- A lid over a restaurant robot's front electronics. Drinks get spilled on it.
- Datum: middle of the drive axle; y negative is forward. The underside rests at one level throughout.
- Front cover: outside at x ±248 and y −143, corners R40.
- Two rail feet rise through this level from x ±235 outward and from y −74 rearward. The lid must come out forward with the rails in place.
- Behind the rails, from y 23 to y 125, a separate strip closes each side between x ±230.5 and ±248.
- Its rear edge drains into a gutter 20 mm wide, centred on y 128; the next cover starts at y 126.
- M5 threads below: (±117, −132.5), (±230, −122.5), (±128, −96), (±152, 100).
- A lidar of 76 mm diameter stands on it at (0, 72), on four M3 screws 44 mm apart each way. Its plug needs a 22 mm hole. Between lidar and lid lies a 2 mm rubber gasket, a ring 76 mm outside and 46 mm inside.
- Hands lean on it while cleaning. 50 a year.

Every seam over the electronics is a leak, so the lid is one sheet with no joint before the gutter. Its rear edge, at y = 125 mm, reaches 7 mm over the gutter, and what runs off drops in.

The rails decide the outline. The nose is full width, 496 mm, and closes the front cover's upper edge. At y = −77 mm, 3 mm before the rail feet, the sheet steps in to 460 mm. This neck passes between the feet with 5 mm on each side, so the lid slides out forward once its eight screws are out.

I choose 3 mm aluminium, laser cut and powder coated. It is stiff enough to lean on between its screws, doesn't rust under spilled drinks, and needs no bending. The only opening away from the screws is the 22 mm one for the lidar's plug, and the lidar covers that. Drinks would creep under a bare lidar and down the hole, so its rubber gasket, which runs all round the hole, must never be left out.

CAD program (CadQuery, mm):

```python
"""Front deck. x and y run from the middle of the drive axle; z = 0 is the deck's underside."""

import math
import cadquery as cq

SIDES = (-1, 1)
CLEAR = {3: 3.4, 4: 4.5, 5: 5.5, 6: 6.6, 8: 9}  # clearance holes
LEAN = 16.5
COS, TAN = (f(math.radians(LEAN)) for f in (math.cos, math.tan))
RAIL_FLOOR_Y = -154  # where the rails' front face would meet the floor
FOOT_SPAN = (12, 85)
DECK_Z, DECK_T = 230, 3
DECK_NECK = 230  # half width behind its nose: it draws out forward between the rails, and a strip closes each side
SKIN_T = 2
BASE_HALF, BASE_FRONT, BASE_CORNER_R = 248, -143, 40
BASE_JOINT_Y = 125
PILLAR_AF = 17
PILLAR_X = 117
PILLAR_CORNER = 42
DECK_STANDOFFS = [(side * x, y) for x, y in ((128, -96), (152, 100)) for side in SIDES]
LIDAR_Y = 72
LIDAR_SCREW_PITCH = 44
LIDAR_HOLE = 22


def front(z, depth=0):
    """The y of a rail at height z, so deep behind its front face."""
    return RAIL_FLOOR_Y + z * TAN + depth / COS


CORNER = (BASE_HALF - BASE_CORNER_R, BASE_FRONT + BASE_CORNER_R)
CORNER_REACH = math.sqrt((BASE_CORNER_R - SKIN_T) ** 2 - PILLAR_AF**2 / 12) - PILLAR_AF / 2
PILLARS = [(side * x, y) for side in SIDES for x, y in (
    (PILLAR_X, BASE_FRONT + SKIN_T + PILLAR_AF / 2),
    (CORNER[0] + CORNER_REACH * math.cos(math.radians(PILLAR_CORNER)),
     CORNER[1] - CORNER_REACH * math.sin(math.radians(PILLAR_CORNER))))]
DECK_HOLES = PILLARS + DECK_STANDOFFS

near = front(DECK_Z - DECK_T, FOOT_SPAN[0] - 3)
right = [(BASE_HALF, BASE_FRONT), (BASE_HALF, near), (DECK_NECK, near), (DECK_NECK, BASE_JOINT_Y)]

result = (
    cq.Workplane("XY")
    .polyline(right + [(-x, y) for x, y in right[::-1]])
    .close()
    .extrude(DECK_T)
    # nose corners
    .edges("|Z")
    .edges("<Y")
    .fillet(BASE_CORNER_R)
    # inner corners where the nose meets the neck
    .edges("|Z")
    .edges(cq.selectors.BoxSelector((-DECK_NECK - 1, near - 1, -1), (DECK_NECK + 1, near + 1, DECK_T + 1)))
    .fillet(2)
    # pillar and standoff screws
    .faces(">Z")
    .workplane(origin=(0, 0, 0))
    .pushPoints(DECK_HOLES)
    .hole(CLEAR[5])
    # lidar screws and cable hole
    .faces(">Z")
    .workplane(origin=(0, LIDAR_Y, 0))
    .rarray(LIDAR_SCREW_PITCH, LIDAR_SCREW_PITCH, 2, 2)
    .hole(CLEAR[3])
    .pushPoints([(0, 0)])
    .hole(LIDAR_HOLE)
)
```
